Each finger of a rover's gripper hangs on a driven lever and a pair of guide links, one on either side, which keep the finger parallel as it opens. Design the link. A gripper has four, so 8 a year.

The link turns at both ends on brass sleeves 5.00 mm in diameter. Its pivots must be as far apart as the lever's, 58.14 mm, or the finger tilts. Play at the pivots shows up as splay at the fingertip, so keep it to a few hundredths.

With the finger pressing at 100 N, each link carries up to 280 N along its length. It lies flat against palm and finger, and must turn freely under washers that the sleeves hold 2.2 mm off their sides. The lever's bolts have washers 7 mm across in the same plane, and with the gripper shut their centres come within 11.4 mm of the link's centreline. The other finger's links lie in that plane too: with the gripper shut, the two links' pivots on the fingers are 12 mm apart. Soil and plant juice get everywhere.

A flat strip with two holes is enough. What matters is the pitch and the fit of the holes.

I cut it from 2 mm stainless 304 on the laser, since plant juice and soil would rust plain steel. The holes are then reamed in a jig to 5.03 mm, 58.14 mm apart. A laser-cut hole alone would not hold 0.03 mm of play. Small chamfers at both mouths keep burrs off the brass. Under the washers the 2 mm strip has 2.2 − 2 = 0.2 mm of play, so it turns freely.

The strip is 9 mm wide with round ends, 67 mm long overall. Beside each hole 4 mm of width remains, so 280 N gives 280 / (3.97 × 2) = 35 MPa. Strength therefore leaves plenty in hand.

Width is limited by the other finger's link: 12 − 9 leaves 3 mm free with the gripper shut. The lever's washers are a little farther off, at 11.4 − 4.5 − 3.5 = 3.4 mm. The link is the same from both faces and end to end, so it cannot be fitted the wrong way round.

The model, in FreeCAD:

```python
"""Guide link."""

from math import hypot
import FreeCAD as App
import Part
from FreeCAD import Vector

Z = Vector(0, 0, 1)
BOTH = (-1, 1)
FINGER_THROW = (58, -4)
GUIDE_T = 2
GUIDE_W = 9
SLEEVE_D = 5
SLEEVE_FIT = 0.03
FINGER_LINK = hypot(*FINGER_THROW)


def drill(part, holes):
    """Cuts holes in the part at hand."""
    tools = []
    for at, way, d, depth, sink in holes:
        flare = (sink - d) / 2
        tools.append(Part.makeCylinder(d / 2, depth, at, way))
        tools.append(Part.makeCone(sink / 2, d / 2, flare, at, way))
        tools.append(Part.makeCone(d / 2, sink / 2, flare, at + way * (depth - flare), way))
    return part.cut(tools)


SLEEVE_RUN = SLEEVE_D + SLEEVE_FIT
GUIDE_LINK_HOLES = [(Vector(s * FINGER_LINK / 2, 0, GUIDE_T), -Z, SLEEVE_RUN, GUIDE_T, SLEEVE_RUN + 0.3) for s in BOTH]

x = FINGER_LINK / 2
r = GUIDE_W / 2
slot = Part.Wire([
    Part.LineSegment(Vector(-x, -r, 0), Vector(x, -r, 0)).toShape(),
    Part.Arc(Vector(x, -r, 0), Vector(x + r, 0, 0), Vector(x, r, 0)).toShape(),
    Part.LineSegment(Vector(x, r, 0), Vector(-x, r, 0)).toShape(),
    Part.Arc(Vector(-x, r, 0), Vector(-x - r, 0, 0), Vector(-x, -r, 0)).toShape(),
])
part = Part.Face(slot).extrude(Z * GUIDE_T)

result = drill(part, GUIDE_LINK_HOLES)
Part.show(result)
```
